The microwave array hangs from four sliding blocks, two at the front and two at the rear. Please design the member that joins two blocks to the array.

Origin: the middle of the array, at the underside of its roof plate. The roof is stainless, 862 mm square and 6 mm thick. Below it, the outer wall of the welded stainless cell box stands at x = 401. The blocks' mounting face is x = 431, flush with the roof's edge. Each block has two M6 screws, at y = ±305 and ±335, 15 mm below the roof, put in from outside.

Each block lifts with 540 N, shocks included, on a line 16 mm outside the mounting face, so the member is also twisted. Going down, there is 55 mm of room. Steam and heat from the road surround it. 40 a year; blocks are replaced when worn.

The 30 mm between box wall and mounting face asks for a section that resists twisting: each block adds 540 N x (16 + 15) mm = 16.7 N·m about the section's middle. A 30 x 30 x 3 square tube takes that with 4 N/mm² of shear in its wall, fills the gap, stiffens the roof's edge and gives the blocks a flat seat.

It is stainless 304, as it is welded to a stainless roof in steam and expands with it. Sawn to 862 mm, it runs the full width of the roof.

The blocks must come off from outside, and nobody can hold a nut inside the tube. Four 9 mm holes in the outer face take M6 blind rivet nuts, countersunk to 11 mm so that the blocks seat flat. They lie on the tube's centreline, 15 mm below the roof, and are drilled in a jig, because the two blocks have to run in line.

The part in build123d (millimetres):

```python
"""Array beam. It lies along x about its own middle, which in the array is at x = 416, 15 below the roof; its -y face looks outward and takes the blocks."""

import math
from functools import cache
from build123d import *

def tan(degrees): return math.tan(math.radians(degrees))


SIDES = (-1, 1)
RIVET_HOLE, RIVET_SINK = {4: 6, 5: 7, 6: 9}, 1  # a tube's wall is too thin to tap, and takes countersunk rivet nuts
FRAME_TUBE = (30, 30, 3)
TUBE_R = 4
RAIL = FRAME_TUBE[0]
PITCH, CELLS, LATTICE_T = 200, 4, 2
LATTICE_HALF = PITCH * CELLS / 2 + LATTICE_T / 2
ARRAY_HALF = LATTICE_HALF + RAIL
BLOCK_HOLES = (-15, 15)
GUIDE_Y_AT = 320
X, Y, Z = Vector(1, 0, 0), Vector(0, 1, 0), Vector(0, 0, 1)
WAY, CUT = {"x": X, "y": Y, "z": Z}, Mode.SUBTRACT


def across(axis, level):
    """The sketch plane square to an axis; it reads (y, z), (x, z) or (x, y)."""
    return {"x": Plane.YZ.offset(level), "y": Plane.XZ.offset(-level), "z": Plane.XY.offset(level)}[axis]


def pull(sketch, axis, span, mode=Mode.ADD):
    extrude(sketch.sketch, max(span) - min(span), dir=WAY[axis], mode=mode)


def prism(axis, span, corners, mode=Mode.ADD):
    """An extruded outline; a corner's third number is its radius."""
    with BuildSketch(across(axis, min(span))) as s:
        Polygon(*[c[:2] for c in corners], align=None)
        for c in corners:
            if len(c) == 3:
                fillet(s.vertices().sort_by_distance((*c[:2], 0))[0], c[2])
    pull(s, axis, span, mode)


def pads(axis, span, size, centres=((0, 0),), r=0, mode=Mode.ADD):
    with BuildSketch(across(axis, min(span))) as s:
        with Locations(*centres):
            RectangleRounded(*size, r) if r else Rectangle(*size)
    pull(s, axis, span, mode)


def rivet_holes(axis, face, d, centres):
    """For rivet nuts in the tube wall whose outside lies at this level."""
    r, plane = RIVET_HOLE[d] / 2, across(axis, face)
    with Locations(*[Plane(plane.from_local_coords(c), z_dir=WAY[axis] * face) for c in centres]):
        CounterSinkHole(r, r + RIVET_SINK, FRAME_TUBE[2] + 1, 90)


def tube(section, length, mitres=(0, 0), r=TUBE_R):
    """Box section along x about the origin, its width along y; the ends are mitred about z."""
    w, h, wall = section
    reach = (-length / 2 - w, length / 2 + w)
    pads("x", reach, (w, h), r=r)
    pads("x", reach, (w - 2 * wall, h - 2 * wall), r=max(r - wall, 0), mode=CUT)
    prism("z", (-h, h), [(end * length / 2 + side * 0.55 * w * tan(mitres[end > 0]), side * 0.55 * w) for end, side in ((-1, -1), (1, -1), (1, 1), (-1, 1))], Mode.INTERSECT)


def either(size):
    return (-size, size)


OUTER_FACE, INNER_FACE = either(RAIL / 2)


@cache
def make_array_beam():
    with BuildPart() as p:
        tube(FRAME_TUBE, 2 * ARRAY_HALF)
        rivet_holes("y", OUTER_FACE, 6, [(s * GUIDE_Y_AT + x, 0) for s in SIDES for x in BLOCK_HOLES])
    return p.part


result = make_array_beam()
```
